The fixed end of a cable chain lies in a long tray above a gantry beam. One support at the beam's rear end has to hold that tray.

- The tray's underside lies 271 mm above the beam's top.
- The tray has four 4.5 mm holes, 20 mm apart across the beam and 16 mm along it. It reaches 308 mm forward from their middle.
- The beam has holes for two M6 screws from below, 20 mm apart across it, 15 mm from its rear end and 22 mm from its inner edge.
- A rail on the beam ends 34 mm from the rear end.
- Chain, cables and a careless hand: 30 N at the tray's front end.
- The chain must not sway as it rolls.

The load is small but hangs far out, so stiffness matters more than strength. A bent sheet bracket would need ribs; a length of solid 40 x 30 mm aluminium bar needs only a saw and a drilling jig.

The moment is 30 x 308 = 9,240 N mm. In the bar that is 9,240 / 6,000 = 1.5 MPa. It turns the top by 9,240 x 271 / (70,000 x 90,000) = 0.0004 rad, which lowers the tray's front end by 0.12 mm, besides the tray's own bending.

The 30 mm side lies along the beam, which keeps the post 4 mm behind the rail. The 40 mm side lies across and stops 2 mm inside the beam's edge. Both ends are tapped: two M6 below, four M4 above. No flange or weld is needed, and the sawn length of 271 mm sets the tray's height.

The part in CadQuery (millimetres):

```python
"""Chain post."""

import cadquery as cq

TRAY_SHEET = 2
Y_TRAY_H = 273
CHAIN_POST = (40, 30, Y_TRAY_H - TRAY_SHEET)
CHAIN_POST_SCREWS, Y_TRAY_SCREWS = (-10, 10), [(x, y) for x in (-10, 10) for y in (-8, 8)]
PITCH = {3: 0.5, 4: 0.7, 5: 0.8, 6: 1, 8: 1.25, 10: 1.5, 16: 2}
TAP_DRILL = {3: 2.5, 4: 3.3, 5: 4.2, 6: 5, 8: 6.8, 10: 8.5, 16: 14}
TAP_DEPTH = {3: 8, 4: 12, 5: 12, 6: 14, 8: 18}
UP = ">Z"
DOWN = "<Z"


def drill(body, d, spots, face, depth):
    """Holes into the face that looks that way."""
    return body.faces(face).workplane(origin=(0, 0, 0)).pushPoints(spots).hole(d, depth)


def tap(body, m, spots, face):
    """Blind tapped holes, drilled three pitches deeper than their thread."""
    depth = TAP_DEPTH[m]
    body = drill(body, m, spots, face, depth)
    return drill(body, TAP_DRILL[m], spots, face, depth + 3 * PITCH[m])


post = cq.Workplane("XY").box(*CHAIN_POST, centered=(True, True, False))
post = tap(post, 6, [(x, 0) for x in CHAIN_POST_SCREWS], DOWN)
post = tap(post, 4, Y_TRAY_SCREWS, UP)

result = post
```
